Four of these posts hold up everything above the base plate of a walking-aid robot, including the user who leans on it. Per year: 20.

- Distance between the faces: 95 mm, from the base plate's top to the underside of the first frame plate.
- Below: a 6 mm base plate with a countersunk hole for an M6 × 20 screw from underneath.
- Above: a 4 mm plate with a 9 mm hole, through which an M8 stud reaches 13 mm into the post.
- The posts stand on a 158 mm square. A computer's side passes 13 mm from the axis of the nearest ones.
- Load per post: 160 N down from weight, and up to 194 N more or less from a sideways push at the handle, along the square's diagonal.

At most 160 + 194 = 354 N presses on a post, and at worst 194 − 160 = 34 N pulls on it. On a solid bar the larger load is about 2 MPa, so threads and handling set the section.

Hexagon bar, 14 mm across flats, leaves 3 mm of wall round the M8 thread and gives a spanner something to hold while the joints are tightened. Its corners reach 8.1 mm from the axis and clear the computer by nearly 5 mm.

Both ends are tapped 16 mm deep. The M6 screw enters 14 mm and the stud 13 mm, so neither bottoms before the faces close.

6061 bar is sawn, then faced and tapped in the lathe. Facing matters most: the four lengths must agree, or the plate above is pulled out of flat. Anodising finishes the post.

CAD program (CadQuery, mm):

```python
"""Lower post."""

import math

import cadquery as cq

PITCH = {3: 0.5, 4: 0.7, 5: 0.8, 6: 1, 8: 1.25}  # ISO metric coarse
POST_AF = 14
LOWER_POST_L = 95
POST_THREAD_L = 16


def tap_depths(size, thread):
    """Tap drill, and how deep it goes under a blind thread."""
    return round(size - PITCH[size] + 0.01, 1), thread + 3 * PITCH[size]


def blind_thread(size, thread):
    """The room of a blind tapped hole, from z = 0 down."""
    drill, depth = tap_depths(size, thread)
    tapped = cq.Workplane("XY").circle(size / 2).extrude(-thread)
    drilled = cq.Workplane("XY").circle(drill / 2).extrude(-depth)
    return tapped.union(drilled)


def hexagon_bar(length):
    return cq.Workplane("XY").polygon(6, POST_AF / math.cos(math.pi / 6)).extrude(length)


bar, upper, lower = hexagon_bar(LOWER_POST_L), blind_thread(8, POST_THREAD_L), blind_thread(6, POST_THREAD_L)
post = (
    bar
    .cut(upper.translate((0, 0, LOWER_POST_L)))
    .cut(lower.rotate((0, 0, 0), (1, 0, 0), 180))
)

result = post
```
